A machine's head juts forward over the operator's work, and one short rail on each side carries it. The product needs two, or 120 a year. Measure from the rail's front end, which butts against a crosswise front rail; a corner bracket with an M5 screw joins them on the inner face, 24 mm back. A 40 mm square post stands under the rail, centred at 190 mm, and the rail ends flush with the post's rear face. A 40 mm cross rail with the cameras butts against the inner face, centred at 176 mm. Post and cross rail each have an M8 thread in the middle of their ends. The front of the head weighs up to 10 kg, shared by both rails.

Everything that is screwed to this rail meets its sides, so its ends are only sawn, 210 mm apart. It is 40 mm T-slot profile in 6063-T6, anodised.

Post and cross rail are held by M8 screws whose heads sit inside the rail's slots. The key has to come from the far side, through 6 mm holes: one across the rail at 176 mm and one from top to bottom at 190 mm. Being 14 mm apart, they miss each other. A jig sets both. The bracket's nut simply drops into the inner slot.

Each rail holds about 50 N at its front end, 170 mm ahead of the post. That is 8.5 N m on a section modulus of about 5,800 mm³, or 1.5 MPa.

The part in FreeCAD (millimetres):

```python
"""Head rail, stood on its front end: z runs back along the rail, x across it and y down. MID_Y and CROSS_Y count from the front rail's front face, 40 mm ahead of this one's end."""

import FreeCAD as App
import Part
from FreeCAD import Vector

UP = Vector(0, 0, 1)
RIGHT = Vector(1, 0, 0)
BACK = Vector(0, 1, 0)


def about(middle, size):
    return middle - size / 2, middle + size / 2


HOOD = 40
SLOT, LIP, SLOT_DEEP, SLOT_WIDE, CORE = 8.2, 4.5, 12.2, 20, 6.8  # T-slot 8, core for M8
KEY_HOLE = 6
MID_Y = 230
MID_POST = about(MID_Y, HOOD)
CROSS_Y = 216  # rail that carries the cameras


def symmetric(points):
    """The right half of an outline, and its mirror image."""
    return points + [(-x, y) for x, y in reversed(points)]


def slot_section(width):
    face, floor = width / 2, SLOT_WIDE / 2 - 4.7
    points = symmetric([(SLOT / 2, face + 1), (SLOT / 2, face - LIP), (SLOT_WIDE / 2, face - LIP), (SLOT_WIDE / 2, face - 7), (floor, face - SLOT_DEEP)])
    return Part.Face(Part.makePolygon([Vector(x, y, 0) for x, y in points + points[:1]]))


width = HOOD
length = MID_POST[1] - HOOD
key_holes = [(CROSS_Y - HOOD, RIGHT), (MID_Y - HOOD, BACK)]

bar = Part.makeBox(width, width, length, Vector(-width / 2, -width / 2, 0))
bar = bar.makeFillet(3, [e for e in bar.Edges if abs(e.CenterOfMass.z - length / 2) < 0.01])

slot = slot_section(width).extrude(UP * length)
cuts = [slot.rotated(Vector(0, 0, 0), UP, angle) for angle in (0, 90, 180, 270)]
cuts.append(Part.makeCylinder(CORE / 2, length))

# hollows in the corners
hollow = width / 2 - 15
middle = (width / 2 + 11) / 2
for x in (-middle, middle):
    for y in (-middle, middle):
        cuts.append(Part.makeBox(hollow, hollow, length, Vector(x - hollow / 2, y - hollow / 2, 0)))
bar = bar.cut(cuts)

for z, way in key_holes:
    bar = bar.cut(Part.makeCylinder(KEY_HOLE / 2, width, UP * z - way * (width / 2), way))

result = bar
Part.show(result)
```
